- Holds a PCIe card in a server's rear wall, lets its cooling air out, and is the technician's grip.
- Datum: x = 0 on the outer face, positive into the server; y = 0 under the chassis flange, positive up; z = 0 on the board's solder side.
- Board: edge at x = 1.9, 1.57 thick. Its #4-40 screws come from the component side at x = 9.4, y = −10.11 and −95.51. Nothing here may pass z = −2.67.
- PCIe CEM outline: face z −1.27 to 17.15; tongue 10.2 wide, ending at y = −120.02, its end bent 5° outwards.
- Flange 11.43 deep, z −4.44 to 14.61. Screw slot 4.42 wide, 5.08 from the face, open towards −z. Edge notch z 3.18 to 6.23, from 7.24 outwards, whose corners bite on the chassis.
- Heat sink starts at x = 9.9.
- Air: 600 mm² open above the board, no vent over 5 mm.
- Load: 65 N outwards at the upper screw; the chassis wall backs the face.
- 50,000 a year, indoor air.

One strip of 0.86 mm DC01 steel can form the face, flange, tongue and both board ears, so a progressive die makes it complete, and nickel plating follows.

The ears lie under the board. Plain sheet would give the #4-40 screws only 1.4 threads, so each hole is extruded into a collar: 1.76 mm, or 2.8 threads, ending at z = −1.76.

At the ear's bend, 65 N acts 0.93 mm off the root. That is 60 N·mm over 0.98 mm³, or 61 MPa, against at least 140 MPa yield.

Three staggered rows hold 61 hexagons, 3.6 mm across flats. They open 685 mm² and measure 4.16 mm across corners. The 0.95 mm webs are wider than the sheet is thick, which suits piercing.

A lip 3.8 mm deep runs along the component side. It makes the face about ten times stiffer in bending than flat strip, for handling out of the server. Reliefs beside the lip and ears keep the bends from tearing. The notch's corners are bent down 15° as spurs.

The model, in FreeCAD:

```python
"""Bracket.

Its origin is the board's, not the brief's: x = 0 is the board's edge, 1.9 inside the outer face,
and y = 0 is the tips of the board's contact fingers, 104.86 below the flange's underside. z is as in the brief.
"""

import FreeCAD as App
import Part
from FreeCAD import Vector
from math import cos, radians, sin, tan

BOARD_H = 111.15
KEY_X = 57.15
MOUNT_X = 7.5
MOUNT_YS = (9.35, 94.75)
SHEET, BEND_R, CORNER_R = 0.86, 0.5, 0.43
FACE_X = KEY_X - 59.05
FACE_Z0, FACE_Z1 = -1.27, 17.15
FLANGE_Y, FLANGE_L, FLANGE_Z0, FLANGE_Z1 = 104.86, 11.43, -4.44, 14.61
SLOT_AT, SLOT_W = 5.08, 4.42  # for the chassis screw
NOTCH_AT, NOTCH_Z0, NOTCH_Z1, FLANGE_CHAMFER = 7.24, 3.18, 6.23, 1.64
SPUR_L, SPUR_SKEW, SPUR_BEND = 3.81, 35, 15  # the notch's two corners are bent down to bite on the chassis
K_FACTOR = 0.38
TIP_Y, NECK_Y, TONGUE_INSET = FLANGE_Y - 120.02, FLANGE_Y - 112.75, 4.11
KICK_L, KICK = 5.07, 5
EAR_L, EAR_W, EAR_R = 12.57, 7.95, 1.27
RELIEF_W, RELIEF_PAST = 1.5, 0.5
LIP_Y0, LIP_Y1, LIP_W, LIP_R = 0.5, 99, 3.8, 1
UNC4_D = 2.845
COLLAR_H = 0.9
VENT_AF, VENT_PITCH, VENT_COUNT, VENT_Y = 3.6, 4.55, 21, 52.5


def rounded(corners):
    """A face with a closed outline from corners (point, radius)."""
    points = [point for point, _ in corners]
    bends = []
    for i, corner in enumerate(points):
        r = corners[i][1]
        before = (points[i - 1] - corner).normalize()
        after = (points[(i + 1) % len(points)] - corner).normalize()
        half = before.getAngle(after) / 2
        start = corner + before * (r / tan(half))
        middle = corner + (before + after).normalize() * (r / sin(half) - r)
        end = corner + after * (r / tan(half))
        bends.append((start, middle, end))
    edges = []
    for i, (start, middle, end) in enumerate(bends):
        edges.append(Part.LineSegment(bends[i - 1][2], start).toShape())
        if corners[i][1]:
            edges.append(Part.Arc(start, middle, end).toShape())
    return Part.Face(Part.Wire(edges))


def face_edges(ear_z, lip_z, ear_r=0, lip_r=0):
    """The bracket's two long edges as (y, z, radius), tongue first; ears and lip are drawn as far as ear_z and lip_z."""
    r, low, high = CORNER_R, FACE_Z0 + TONGUE_INSET, FACE_Z1 - TONGUE_INSET
    ear_root, lip_root = BEND_R + RELIEF_PAST, FACE_Z1 - SHEET - BEND_R - RELIEF_PAST
    solder = [(TIP_Y, low, 1.91), (NECK_Y, low, 1.27), (NECK_Y + TONGUE_INSET, FACE_Z0, 1.27)]
    for y, beyond in zip(MOUNT_YS, (FACE_Z0, FLANGE_Z0 + FLANGE_CHAMFER)):
        a, b = y - EAR_W / 2, y + EAR_W / 2
        solder += [(a - RELIEF_W, FACE_Z0, 1.27), (a - RELIEF_W, ear_root, r), (a, ear_root, r), (a, ear_z, ear_r),
                   (b, ear_z, ear_r), (b, ear_root, r), (b + RELIEF_W, ear_root, r), (b + RELIEF_W, beyond, 1.27)]
    solder += [(b + RELIEF_W + FLANGE_CHAMFER, FLANGE_Z0, 1.27)]
    parts = [(TIP_Y, high, 1.91), (NECK_Y, high, 1.27), (NECK_Y + TONGUE_INSET, FACE_Z1, 1.27),
             (LIP_Y0 - RELIEF_W, FACE_Z1, r), (LIP_Y0 - RELIEF_W, lip_root, r), (LIP_Y0, lip_root, r), (LIP_Y0, lip_z, lip_r),
             (LIP_Y1, lip_z, lip_r), (LIP_Y1, FLANGE_Z1, 1)]
    return solder, parts


def flange_edge():
    """The flange's free edge as (distance from the face, z, radius), solder side first."""
    a, b, end = SLOT_AT - SLOT_W / 2, SLOT_AT + SLOT_W / 2, FACE_Z0 + SLOT_W / 2
    return [(a, FLANGE_Z0, 0.6), (a, end, 2.2), (b, end, 2.2), (b, FLANGE_Z0, 1.27), (FLANGE_L, FLANGE_Z0, 1.91),
            (FLANGE_L, NOTCH_Z0, CORNER_R), (NOTCH_AT, NOTCH_Z0, CORNER_R), (NOTCH_AT, NOTCH_Z1, CORNER_R), (FLANGE_L, NOTCH_Z1, CORNER_R),
            (FLANGE_L, FLANGE_Z1, 1.91)]


def vents():
    """The middles (z, y) of three staggered rows; the middle row is one longer."""
    rows = [(row, VENT_COUNT - abs(row)) for row in (-1, 0, 1)]
    return [((FACE_Z0 + FACE_Z1) / 2 + row * VENT_PITCH * sin(radians(60)), VENT_Y + (n - (count - 1) / 2) * VENT_PITCH)
            for row, count in rows for n in range(count)]


def vent(z, y):
    """A hexagonal cutter through the face, two of its corners along z."""
    r = VENT_AF / 2 / cos(radians(30))
    points = [Vector(-20, y + r * sin(radians(60 * i)), z + r * cos(radians(60 * i))) for i in range(6)]
    return Part.Face(Part.makePolygon(points + points[:1])).extrude(Vector(40, 0, 0))


inner, outer_r, lip_z = FACE_X + SHEET, BEND_R + SHEET, FACE_Z1 - SHEET - BEND_R
tip = Vector(FACE_X - KICK_L * sin(radians(KICK)), TIP_Y + KICK_L * (1 - cos(radians(KICK))), 0)
across = Vector(SHEET * cos(radians(KICK)), -SHEET * sin(radians(KICK)), 0)
knee, top = TIP_Y + KICK_L, FLANGE_Y + SHEET
solder, parts = face_edges(BEND_R, lip_z)

# tongue, face and flange, seen on edge
profile = [(tip.x, tip.y, 0), (tip.x + across.x, tip.y + across.y, 0), (inner, knee - SHEET * tan(radians(KICK / 2)), outer_r),
           (inner, top, outer_r), (FACE_X - FLANGE_L, top, 0), (FACE_X - FLANGE_L, FLANGE_Y, 0),
           (FACE_X, FLANGE_Y, BEND_R), (FACE_X, knee, BEND_R)]
bracket = rounded([(Vector(x, y, FLANGE_Z0), r) for x, y, r in profile]).extrude(Vector(0, 0, FACE_Z1 - FLANGE_Z0))

outline = solder + [(top, FLANGE_Z0, 0), (top, FLANGE_Z1, 0)] + parts[::-1]
bracket = bracket.common(rounded([(Vector(-20, y, z), r) for y, z, r in outline]).extrude(Vector(40, 0, 0)))
bracket = bracket.cut([vent(z, y) for z, y in vents()])

outline = [(FACE_X - d, z, r) for d, z, r in flange_edge()]
outline += [(FACE_X - 1, FLANGE_Z1, 0), (FACE_X - 1, FACE_Z1, 0), (0, FACE_Z1, 0), (0, FLANGE_Z0, 0)]
bracket = bracket.common(
    rounded([(Vector(x, -BOARD_H, z), r) for x, z, r in outline]).extrude(Vector(0, 2 * BOARD_H, 0))
)

# the spurs: each corner is taken off along its skew line, and put back behind a bend
skew, allowance = radians(SPUR_SKEW), radians(SPUR_BEND) * (BEND_R + K_FACTOR * SHEET)
length, apex_x, apex_y = SPUR_L / cos(skew), SPUR_L * cos(skew), SPUR_L * sin(skew)
x0, x1 = allowance / tan(skew), length - allowance * tan(skew)
up = Vector(0, SHEET, 0)
for z, side in ((NOTCH_Z0, -1), (NOTCH_Z1, 1)):
    origin = Vector(FACE_X - FLANGE_L + SPUR_L, FLANGE_Y, z)
    along = Vector(-cos(skew), 0, side * sin(skew))
    outward = Vector(-sin(skew), 0, -side * cos(skew))
    hinge, axis = origin - Vector(0, BEND_R, 0), along * side
    a, b = origin + along * length, outward * apex_y
    corner = Part.Face(Part.makePolygon([origin, a, a + b, origin + b, origin])).extrude(up)
    a, b = origin + along * x0, origin + along * x1
    root = Part.Face(Part.makePolygon([a, b, b + up, a + up, a])).revolve(hinge, axis, SPUR_BEND)
    apex = origin + along * apex_x + outward * (apex_y - allowance)
    spur = rounded([(a, 0), (b, 0), (apex, CORNER_R)]).extrude(up)
    spur.rotate(hinge, axis, SPUR_BEND)
    bracket = bracket.cut(corner).fuse(root).fuse(spur)

# the stiffening lip and the two ears: a quarter bend and a flat each
flaps = [(LIP_Y0, LIP_Y1, lip_z, 1, LIP_W, LIP_R)]
flaps += [(y - EAR_W / 2, y + EAR_W / 2, BEND_R, -1, EAR_L, EAR_R) for y in MOUNT_YS]
for y0, y1, z, side, length, r in flaps:
    x, end = inner + BEND_R, FACE_X + length
    bend = Part.makePlane(SHEET, y1 - y0, Vector(FACE_X, y0, z)).revolve(Vector(x, 0, z), Vector(0, side, 0), 90)
    flat_z = z + side * BEND_R
    flat = rounded(
        [(Vector(x, y0, flat_z), 0), (Vector(end, y0, flat_z), r), (Vector(end, y1, flat_z), r), (Vector(x, y1, flat_z), 0)]
    ).extrude(Vector(0, 0, side * SHEET))
    bracket = bracket.fuse(bend).fuse(flat)

# extruded and tapped
down = Vector(0, 0, -1)
for y in MOUNT_YS:
    mount = Vector(MOUNT_X, y, 0)
    bracket = bracket.fuse(Part.makeCylinder((UNC4_D + SHEET) / 2, SHEET + COLLAR_H, mount, down))
    bracket = bracket.cut(Part.makeCylinder(UNC4_D / 2, SHEET + COLLAR_H, mount, down))

result = bracket.removeSplitter()
Part.show(result)
```
